- Floor of a wheeled robot's base: carries battery (4.6 kg) and electrics, and locates the wheels' guide shafts. Datum: base centre, +y rearward, mm.
- Cover around it: inner radius 307; M4 lugs at radius 290, 75° and 160° either side of front, screwed from below on washers Ø16 x 1.2.
- Wheels Ø140 x 46 at (±160,±175), hubs reaching x ±203, drop out downward, with axle clamps 42 long reaching in to x ±100.
- Shaft spigots Ø9 x 2.5 at (±116,±142) and (±116,±208); each pair's spacing varies slightly; 350 N sideways a pair.
- M6 posts: (±220,-30), (±220,112), (±71.5,-249).
- Rollers Ø75 x 20: (±53,-262).
- M4 units: (±82,±70), (±60,-66), (±60,-6), (-59.5,45), (18.5,45), (45,17), (45,73), (-43,94), (19,94), (±25,-92), (±84,158), (±84,242), (±75,-209), (±45,274).
- Downward sensor window at (0,-209); dock lead at (25,274).
- M8 screws above, which hold the feet of the robot's figure, keyed from below: x ±158 and ±218, y 15 and 75.
- Drivers at x ±82 need air.
- 60 a year.

Everything here lies in one plane, so I cut it from 3 mm aluminium sheet by laser. Its 300 mm radius leaves 7 mm to the cover.

The wheel notches run out to the edge and have a side bay 45 mm long, so the 42 mm clamp drops out, and then the wheel.

The shaft holes at y ±208 are reamed to 9 mm and fix each pair. Those at ±142 are slots, 9.1 wide and 10 long, so the second shaft finds its place along y but both resist side load. At 175 N a shaft, a 9 mm spigot with 1.9 mm of full contact presses at 10 MPa.

Two windows of 96 x 170 let air in to the drivers and give the key a way to the inner M8 screws; 16 mm holes serve the outer ones. The lugs get 10 mm holes, which take up a moulded cover's spread. Most M4 units get 5.4 mm holes for clinch nuts, since their screws must go in from above.

Left as the laser cuts them, the edges of the outline, notches and side windows could cut hands that reach in for the wheels and the M8 screws, so they are broken by 0.3 mm on both faces. The clinch nuts' holes stay square, since a chamfer there would weaken the nuts' hold.

CAD program (build123d, mm):

```python
"""Bottom plate. The wheels come out from below, with the cover and the figure left on."""

import math
from build123d import *

FOOT_Y = 45  # the feet stand behind the base's centre
CLEAR = {3: 3.4, 4: 4.5, 5: 5.5, 6: 6.6, 8: 9}  # clearance holes, ISO 273 medium
CLINCH = {3: (4.2, 6.3, 1.5), 4: (5.4, 7.9, 2), 5: (6.4, 8.7, 2)}  # self-clinching nuts: shank, body and height
OPENING_R = 10  # corners of the wheels' notches and the side windows
LUG_R, LUG_ANGLES = 290, (75, 160, -160, -75)  # where the cover is screwed down
LUG_HOLE = 10
HATCH_SCREW_X = 84
TRACK, WHEELBASE = 320, 350
TYRE_D, TYRE_W = 140, 46
CARRIER = (32, 92, 40)
CARRIER_X = TRACK / 2 - 44
AXLE_CAP = (32, 42, 10)
SHAFT_GAP = 66
SPIGOT_D = 9
SPIGOT_LEAD = 0.3
FOLLOWER_SLOT = (9.1, 10)
ROLLER_D = 75
ROLLER_X = 53
ROLLER_Y = -262
ROLLER_PIN = (10, 25)
ROLLER_POST, ROLLER_POST_SCREWS, ROLLER_AHEAD = (12, 30), 16, 5  # flat bar between the plates; the axle lies ahead of its middle
ROLLER_POST_X, ROLLER_POST_Y = ROLLER_X + (ROLLER_PIN[1] + ROLLER_POST[0]) / 2, ROLLER_Y + ROLLER_AHEAD
FLOOR_T = 3
FLOOR_R = 300
EDGE_BREAK = 0.3  # on the cut edges that hands meet
ARCH_W, ARCH_Y, LOBE_Y = TYRE_W + 12, WHEELBASE / 2 - TYRE_D / 2 - 3, 130  # the wheels' notches, and how far the plate runs on beside them
AXLE_WAY_X, AXLE_WAY_W = CARRIER_X - CARRIER[0] / 2 - 4, AXLE_CAP[1] + 3  # a wheel drops out through this, with its cap
KEY_HOLE = 16  # under the outer foot screws
SIDE_WINDOW, SIDE_WINDOW_X = (96, 170), 156  # air for the drivers, and a way to the inner foot screws
POST_X = 220
POST_YS = (-30, 112)
DRIVER_X = 82
DRIVER_SCREWS = (0, 140)
COMPUTER_AT = (0, -36)
COMPUTER_SCREWS = (120, 60)
CONVERTER_AT = (-20.5, 45)
CONVERTER_SCREWS = (78, 0)
CONTACTOR_AT = (45, 45)
CONTACTOR_SCREWS = (0, 56)
BRAKE_RELAY_AT = (-12, 94)
BRAKE_RELAY_SCREWS = (62, 0)
TRACK_SENSOR_Y = -209
TRACK_SENSOR_SCREWS = (150, 0)
TRACK_WINDOW = (130, 12)
DOCK_Y = 274
DOCK_SCREWS = (90, 0)
LEAD_HOLE, DOCK_LEAD = 20, (25, DOCK_Y)  # its plugs pass up through the plate
BATTERY_Y = 200
BAY_SCREWS = 84
SLED_SCREWS = [(25, -92), (-25, -92)]
LEG_X = 188  # at the foot flange
FOOT_SCREWS = 60


def grid(size, at=(0, 0)):
    """The corners of a rectangle; two points if one side is 0."""
    return [(at[0] + x, at[1] + y) for y in sorted({-size[1] / 2, size[1] / 2}) for x in sorted({-size[0] / 2, size[0] / 2})]


CORNERS = [(1, -1), (-1, -1), (1, 1), (-1, 1)]  # front left, front right, rear left, rear right
SHAFTS = [at for sx, sy in CORNERS for at in grid((0, SHAFT_GAP), (sx * CARRIER_X, sy * WHEELBASE / 2))]
MASTERS, FOLLOWERS = ([at for at in SHAFTS if (abs(at[1]) > WHEELBASE / 2) == outer] for outer in (True, False))
POSTS = [(s * POST_X, y) for s in (1, -1) for y in POST_YS]
LUGS = [(LUG_R * math.sin(math.radians(angle)), -LUG_R * math.cos(math.radians(angle))) for angle in LUG_ANGLES]
FOOT_BOLTS = [at for s in (1, -1) for at in grid((FOOT_SCREWS, FOOT_SCREWS), (s * LEG_X, FOOT_Y))]
ROLLER_POSTS = [(s * ROLLER_POST_X, ROLLER_POST_Y) for s in (1, -1)]
ROLLER_HEADS = [at for post in ROLLER_POSTS for at in grid((0, ROLLER_POST_SCREWS), post)]  # the posts' screws from above
ROLLER_FEET = ROLLER_HEADS[1::2]  # and from below
UNIT_SCREWS = [*grid(DRIVER_SCREWS, (DRIVER_X, 0)), *grid(DRIVER_SCREWS, (-DRIVER_X, 0)), *grid(COMPUTER_SCREWS, COMPUTER_AT), *grid(CONVERTER_SCREWS, CONVERTER_AT),
               *grid(CONTACTOR_SCREWS, CONTACTOR_AT), *grid(BRAKE_RELAY_SCREWS, BRAKE_RELAY_AT)]
BAY_FEET = grid((2 * HATCH_SCREW_X, BAY_SCREWS), (0, BATTERY_Y))
TRACK_BOLTS, DOCK_BOLTS = grid(TRACK_SENSOR_SCREWS, (0, TRACK_SENSOR_Y)), grid(DOCK_SCREWS, (0, DOCK_Y))

with BuildPart() as plate:
    with BuildSketch():
        Circle(FLOOR_R)
        for sx, sy in CORNERS:
            with Locations((sx * TRACK / 2, sy * (ARCH_Y + FLOOR_R / 2))):
                RectangleRounded(ARCH_W, FLOOR_R, OPENING_R, mode=Mode.SUBTRACT)
            with Locations((sx * (TRACK + FLOOR_R) / 2, sy * (LOBE_Y + FLOOR_R / 2))):
                Rectangle(FLOOR_R, FLOOR_R, mode=Mode.SUBTRACT)
            with Locations((sx * (AXLE_WAY_X + TRACK / 2) / 2, sy * WHEELBASE / 2)):
                RectangleRounded(TRACK / 2 - AXLE_WAY_X, AXLE_WAY_W, 5, mode=Mode.SUBTRACT)
        with GridLocations(2 * SIDE_WINDOW_X, 0, 2, 1):
            RectangleRounded(*SIDE_WINDOW, OPENING_R, mode=Mode.SUBTRACT)
        with Locations(*grid((2 * ROLLER_X, 0), (0, ROLLER_Y - ROLLER_D / 2))):
            RectangleRounded(ROLLER_PIN[1], 2 * ROLLER_D + 2, 4, mode=Mode.SUBTRACT)
        with Locations((0, TRACK_SENSOR_Y)):
            SlotOverall(*TRACK_WINDOW, mode=Mode.SUBTRACT)
        with Locations((POST_X + 38, 30), (-POST_X - 38, 30), (0, BATTERY_Y)):
            with GridLocations(16, 0, 3, 1):
                SlotOverall(80, 8, rotation=90, mode=Mode.SUBTRACT)  # vents
        with Locations(*FOLLOWERS):
            SlotOverall(*FOLLOWER_SLOT[::-1], rotation=90, mode=Mode.SUBTRACT)
        for places, d in ((POSTS + ROLLER_FEET, CLEAR[6]), (LUGS, LUG_HOLE), (TRACK_BOLTS + DOCK_BOLTS, CLEAR[4]), (UNIT_SCREWS + SLED_SCREWS + BAY_FEET, CLINCH[4][0]), ([DOCK_LEAD], LEAD_HOLE),
                          ([(x, y) for x, y in FOOT_BOLTS if abs(x) > LEG_X], KEY_HOLE)):
            with Locations(*places):
                Circle(d / 2, mode=Mode.SUBTRACT)
    extrude(amount=FLOOR_T)
    rims = [wire for face in plate.faces().filter_by(Axis.Z) for wire in face.wires() if wire.length > 2 * SIDE_WINDOW[1]]  # outline with notches, and side windows
    chamfer([edge for rim in rims for edge in rim.edges()], EDGE_BREAK)
    with Locations(*[(x, y, FLOOR_T) for x, y in MASTERS]):
        CounterSinkHole(SPIGOT_D / 2, SPIGOT_D / 2 + SPIGOT_LEAD, counter_sink_angle=90)  # H7

result = plate.part
```
